- Stiffens a mower deck of 3.42 mm sheet from below, where engine and alternator stand on it.
- Datum: the crankshaft's axis, x forward.
- Engine: three M8 bolts on a 203 mm circle at 60, 180 and 300 degrees. Its seal boss is 56 mm across.
- Alternator: an 82 mm pulley is lowered through at x -222. Its 26 mm shaft boss and two M8 bolts at y ±95 then slide 20 mm either way.
- A belt guard hangs from this part by M6 bolts at x -170 and -85, y ±78. It must come off from below, with nobody holding nuts above.
- Loads: a 15 kg engine at 3 g, 441 N; 14 N m of torque; vibration at 3,300 rpm.
- Clippings and water below. One per mower, 800 a year.

Engine and alternator share a belt, so one plate under both keeps their shafts parallel. It measures 400 × 230 mm, with 30 mm corners, and runs from x -300 to 100.

I use 6.35 mm S235. Welded to the deck it makes up to 9.77 mm, which could be 23 times as stiff as the sheet alone (9.77³ / 3.42³) if both bend as one.

The guard's bolts screw into the plate itself: four M6 threads, each about one diameter long. The other openings are three 9.5 mm holes for the engine's bolts, a 64 mm hole for the seal boss, an 88 mm one for the pulley, and two slots with 40 mm of travel. It is laser-cut flat, and then only the threads are drilled and tapped.

The model, in CadQuery:

```python
"""Engine plate."""

import math
import cadquery as cq

SIDES = (-1, 1)  # right, left
LINK = 6.35
M8_CLEAR = 9
ENGINE_BOLT_CIRCLE = 203
ENGINE_BOLTS = [(ENGINE_BOLT_CIRCLE / 2 * math.cos(math.radians(a)), ENGINE_BOLT_CIRCLE / 2 * math.sin(math.radians(a))) for a in (60, 180, 300)]
BELT_CENTRES = 220
SLACK_OFF, TAKE_UP = 18, 22  # the alternator's travel either way, ISO 155
POST_Y = 95
GUARD_BOLTS = [(x, s * 78) for x in (-170, -85) for s in SIDES]  # from the engine's axis


def engine_openings(guard_hole):
    """What deck and engine plate share, about the engine's axis."""
    slide_x = -BELT_CENTRES - (TAKE_UP - SLACK_OFF) / 2
    return (
        cq.Workplane("XY")
        .circle(32)
        .pushPoints(ENGINE_BOLTS)
        .circle(M8_CLEAR / 2 + 0.25)
        .pushPoints(GUARD_BOLTS)
        .circle(guard_hole / 2)
        .pushPoints([(slide_x, 0)])
        .circle(44)  # passes the alternator's pulley
        .pushPoints([(slide_x, s * POST_Y) for s in SIDES])
        .slot2D(SLACK_OFF + TAKE_UP + M8_CLEAR, M8_CLEAR)  # the alternator slides here to tension the belt
        .extrude(LINK)
    )


# stiffens the deck from below
plate = (
    cq.Workplane("XY", origin=(-100, 0, 0))
    .box(400, 230, LINK, centered=(True, True, False))
    .edges("|Z")
    .fillet(30)
    .cut(engine_openings(6))
)

result = plate
```
